The lamp tower and its 230 V gear stand on this part, which closes the front of the chassis box. Datum: the robot's centre, x rearward.
- Box: front at x = −372, sides y = ±222, front corners cut by 69 mm. M6 threads at x = −280, −80, 50; y = ±204. A removable hatch starts at x = 67.
- Tower posts, M8: (52, ±125.6), (−125.6, ±52).
- M4 feet: inverter (−247, 0), 202 × 250 apart; ballasts at x = −25, y = ±27.5 and ±82.5, 162 apart along x; resistor (14, −209), 40 apart along x; contactors (−43, −160) and (12, −160), 60 apart along y.
- Earth screws, M4: (−124, 112), (0, 122).
- Cables up to 32 mm: (−118, −170), (−88, −131), (−90, 167).

A forward push on the tower brings 150 N m, which together with the tower's weight presses each of the two front posts down with some 460 N. Every metal case here must be earthed. 300 a year.

Stiffness decides. The two front posts at 460 N, each 152 mm in from the row of side screws, bend a 200 mm wide strip of 6.35 mm steel by about 1.3 mm, at some 52 N/mm². In 3 mm steel it would be nine times as much, and the tower would visibly nod. Aluminium of the same thickness would bend three times as far.

So the deck is 6.35 mm S235, laser-cut to the box's outline and ending at x = 66, 1 mm short of the hatch. The thickness also takes M4 threads directly: 20 tapped holes hold the gear and the earth leads, with no nuts beneath.

It is zinc-plated and not painted, so the ballasts' bare cases are earthed through their feet, as a second path beside the earth core of their mains cable. The inverter and the resistor are painted, so their feet can't be relied on: a lead joins the inverter's earth stud to the screw at (−124, 112), and the resistor needs a toothed washer under one screw head, to bite through the paint. A lead from the screw at (0, 122) earths the tower. The tower's posts get 9 mm holes and the box's screws 6.6 mm. Three 36 mm holes take grommets with a 32 mm bore. The deck weighs about 9 kg.

CAD program (FreeCAD, mm):

```python
"""Deck."""

import math
import FreeCAD as App
import Part
from FreeCAD import Vector

PLATE_T = 6.35
BAY_X = 372
BAY_Y = 222
BAY_CORNER = 69
BAY_PLAN = [(sx * x, sy * y, 0) for sx, sy in ((1, 1), (-1, 1), (-1, -1), (1, -1)) for x, y in ((BAY_X, BAY_Y - BAY_CORNER), (BAY_X - BAY_CORNER, BAY_Y))[:: sx * sy]]
HATCH_X = 66
DECK_SCREWS = [(x, s * (BAY_Y - 18)) for x in (-280, -80, 50) for s in (-1, 1)]
GROMMET_HOLE, DECK_GROMMETS = 36, [(-118, -170), (-88, -131), (-90, 167)]
INVERTER = (190, 390, 70), {"mains": (37, 130, "pluggable 5.08 3"), "remote": (75, 90, "Micro-Fit 2x1")}
BALLAST = (150, 52, 110), {"a": (-58, 0, "Mini-Fit 2x2"), "b": (58, 0, "Mini-Fit 2x2"), "mains in": (-32, 0, "pluggable 5.08 3"), "mains out": (-6, 0, "pluggable 5.08 3"), "fault": (22, 0, "Micro-Fit 2x1")}
PRECHARGE = (28, 16, 16), {}
FOOT_L = 12
FOOT_SPREAD = 250
CONTACTOR_EAR = 30
CONTACTORS = [(-43, -160), (12, -160)]
DECK_UNITS = {"Inverter": (INVERTER, [(-247, 0)]), "Ballast": (BALLAST, [(-25, (k - 1.5) * 55) for k in range(4)]), "Precharge resistor": (PRECHARGE, [(14, -209)])}
EARTH_AT = (-124, 112)
BOND_AT = (0, 122)
LAMPS = 8
POST_R = 136
BETWEEN = 180 / LAMPS
CLEAR = {3: 3.4, 4: 4.5, 5: 5.5, 6: 6.6, 8: 9}


def ring(radius, count, start=0.0):
    return [(radius * math.cos(a), radius * math.sin(a)) for a in (math.radians(start + 360 * k / count) for k in range(count))]


def grid(dx, dy, at=(0, 0)):
    return [(at[0] + sx * dx / 2, at[1] + sy * dy / 2) for sx in (-1, 1) for sy in ((-1, 1) if dy else (0,))]


def feet(unit, at=(0, 0)):
    length, width, _ = unit[0]
    return grid(length + FOOT_L, min(width - 30, FOOT_SPREAD) if width > 75 else 0, at)


def circles(d, points):
    return [Part.makeCylinder(d / 2, PLATE_T + 2, Vector(x, y, -1)) for x, y in points]


POSTS = [ring(POST_R, LAMPS, BETWEEN)[k] for k in (1, 3, 4, 6)]  # clear of the battery hatch


def deck_outline(end, edge):
    """The front (-1) or the rear (1) of the bay's plan, up to x = edge."""
    corners = [Vector(x if x * end > 0 else edge, y, 0) for x, y, _ in BAY_PLAN if x * end > 0 or abs(y) == BAY_Y]
    return Part.Face(Part.makePolygon(corners + corners[:1]))


deck = deck_outline(-1, HATCH_X).extrude(Vector(0, 0, PLATE_T))
deck = deck.makeFillet(6, [e for e in deck.Edges if e.BoundBox.ZLength > PLATE_T / 2])

holes = circles(CLEAR[6], DECK_SCREWS)
holes += circles(CLEAR[8], POSTS)
holes += circles(GROMMET_HOLE, DECK_GROMMETS)
holes += circles(4, [p for unit, places in DECK_UNITS.values() for at in places for p in feet(unit, at)])
holes += circles(4, [(x, y + s * CONTACTOR_EAR) for x, y in CONTACTORS for s in (-1, 1)] + [EARTH_AT, BOND_AT])

result = deck.cut(holes)
Part.show(result)
```
